- Closes the end of a linear axis and carries its servo motor in line with the ball screw.
- Datum: the middle of the axis body's underside. The screw's axis is 50 mm above it.
- Body: 170 mm wide aluminium extrusion with M5 threads in its end at ±50 mm, 9 mm up, and ±78 mm, 29 mm up. Its cover peaks at 92.5 mm; nothing may stand above 95 mm.
- Motor: 80 mm square flange 7 mm thick, 70 mm spigot 3 mm high, four M5 screws at ±31.8 mm both ways, 19 mm shaft 35 mm long. It weighs up to 2.8 kg and is 115 mm long.
- A 40 mm coupling sits inside the body.
- A panel socket with an M12 x 1 thread, 17 mm across flats, brings out the sensor leads.
- Peak torque 7.2 N m. Four axes per machine, 120 plates a year.

The motor's spigot centres it on the plate, so I mill the plate from 6061-T6 and bore its 70 mm seat to H7, right through. The motor's shaft passes through that bore to the coupling.

At 12 mm thick, the plate takes the motor's M5 screws in tapped through-holes with 9 mm of engagement, almost two diameters, and no nuts inside.

The four screws into the body have counterbores 5.5 mm deep. They lie outside the 80 mm flange, so the plate can be tightened with the motor on. But it must be set first: their 5.5 mm holes let the plate shift 0.25 mm any way on the body, and nothing else centres it. With the cover, coupling and motor off, clamp a dial gauge to the ball screw's end, turn the screw and set the 70 mm bore true to it, within what the coupling allows, and only then tighten the four screws. The 40 mm coupling then goes in through the bore, and the motor after it. The socket's M12 x 1 thread sits 60 mm to one side and 31 mm up, between the flange and the outer screw.

The outline follows body and cover to 93 mm and stays under the 95 mm limit. Its lower edge is 1 mm above the body's underside, so it can't lift the body off its seat.

CAD program (build123d, mm):

```python
"""Motor plate."""

from math import ceil
from typing import NamedTuple
from build123d import *

X = Vector(1, 0, 0)
Y = Vector(0, 1, 0)
CUT = Mode.SUBTRACT
PITCH = {3: 0.5, 4: 0.7, 5: 0.8, 6: 1, 8: 1.25, 10: 1.5, 12: 1.75, 20: 2.5}
CORE = {3: 2.5, 4: 3.3, 5: 4.2, 6: 5, 8: 6.8, 10: 8.5, 12: 10.2, 20: 17.5}
CLEAR = {3: 3.4, 4: 4.5, 5: 5.5, 6: 6.6, 8: 9, 10: 11, 12: 13.5}
CBORE = {3: 6.5, 4: 8, 5: 10, 6: 11, 8: 15, 10: 18, 12: 20}
LEAD_IN = 0.5


class Bolts(NamedTuple):
    """A set of screws: they enter the clamped piece at points and run along way; grip is its thickness, sink the counterbore."""

    m: int
    length: float
    way: Vector
    grip: float
    sink: float
    points: list
    button: bool = False


def both(half, middle=0):
    return (middle - half, middle + half)


def grid(xs, ys, zs):
    xs, ys, zs = (v if isinstance(v, (tuple, list)) else [v] for v in (xs, ys, zs))
    return [Vector(x, y, z) for x in xs for y in ys for z in zs]


def facing(at, way, across=None):
    """A place at a point, with its z along way."""
    return Location(Plane(origin=at, z_dir=way, x_dir=across or (Y if abs(way.X) > 0.5 else X)))


MODULE_W = 170
WALL_H = 66
COVER_HALF = 70
CROWN_HALF = 45
COVER_EDGE = 82
COVER_UNDER = 90
SCREW_Z = 50
MOTOR_PLATE_T = 12
SPIGOT = 70
MOTOR_HOLES = 31.8
SOCKET_AT = (60, 31)
SOCKET_M = 12
END_HOLES = [(-78, 29), (-50, 9), (50, 9), (78, 29)]
MOTOR_PLATE_BOLTS = Bolts(5, 16, -X, MOTOR_PLATE_T, 5.5, [Vector(MOTOR_PLATE_T, y, z) for y, z in END_HOLES])
MOTOR_BOLTS = Bolts(5, 16, -X, 7, 0, grid(MOTOR_PLATE_T + 7, both(MOTOR_HOLES), both(MOTOR_HOLES, SCREW_Z)))


def rods(points, way, d, length, mode=Mode.ADD):
    with Locations(*[facing(Vector(p) + way * length / 2, way) for p in points]):
        Cylinder(d / 2, length, mode=mode)


def mirrored(half):
    return half + [(-p[0], *p[1:]) for p in reversed(half)]


def across(axis, at):
    """The sketch plane across an axis: (y, z) across X, (x, z) across Y, (x, y) across Z."""
    return Plane.YZ.offset(at) if axis == X else Plane.XZ.offset(-at) if axis == Y else Plane.XY.offset(at)


def prism(corners, axis, span, mode=Mode.ADD):
    """Extrudes an outline along an axis; a corner's third number is its radius."""
    with BuildSketch(across(axis, min(span))) as outline:
        Polygon(*[p[:2] for p in corners], align=None)
        for u, v, r in (p for p in corners if len(p) > 2 and p[2]):
            fillet(outline.vertices().sort_by_distance((u, v, 0))[0], r)
    extrude(outline.sketch, abs(span[1] - span[0]), dir=axis, mode=mode)


def drilled(points, way, d, depth):
    rods(points, way, d, depth, CUT)


def tapped(points, way, m, depth, blind=True):
    """A thread at its major diameter; a blind one is drilled two pitches deeper."""
    drilled(points, way, m, depth)
    if blind:
        drilled(points, way, CORE[m], depth + 2 * PITCH[m])


def seats(points, way, d, depth, blind=False):
    """Reamed or bored holes, H7, with a lead-in; a blind one is drilled deeper."""
    drilled(points, way, d, depth)
    if blind:
        drilled(points, way, d - 0.2, depth + 2)
    with Locations(*[facing(Vector(p) + way * LEAD_IN / 2, way) for p in points]):
        Cone(d / 2 + LEAD_IN, d / 2, LEAD_IN, mode=CUT)


def clearance(bolts, extra=0):
    drilled(bolts.points, bolts.way, CLEAR[bolts.m] + extra, bolts.grip)
    if bolts.sink:
        drilled(bolts.points, bolts.way, CBORE[bolts.m], bolts.sink)


def mouths(bolts):
    return [p + bolts.way * bolts.grip for p in bolts.points]


def thread_depth(bolts):
    return ceil(2 * (bolts.length - bolts.grip + bolts.sink + 1.5 * PITCH[bolts.m])) / 2


def threads(bolts, through=0):
    """The tapped holes that the screws go into: blind, or through that thickness."""
    tapped(mouths(bolts), bolts.way, bolts.m, through or thread_depth(bolts), blind=not through)


END_OUTLINE = mirrored([(MODULE_W / 2, 1), (MODULE_W / 2, 50), (MODULE_W / 2 - 3, WALL_H), (COVER_HALF + 1, COVER_EDGE + 4), (CROWN_HALF, COVER_UNDER + 3)])

with BuildPart() as p:
    prism(END_OUTLINE, X, (0, MOTOR_PLATE_T))
    seats([(MOTOR_PLATE_T, 0, SCREW_Z)], -X, SPIGOT, MOTOR_PLATE_T)
    threads(MOTOR_BOLTS, MOTOR_PLATE_T)
    clearance(MOTOR_PLATE_BOLTS)
    tapped([(MOTOR_PLATE_T, *SOCKET_AT)], -X, SOCKET_M, MOTOR_PLATE_T, blind=False)

result = p.part
```
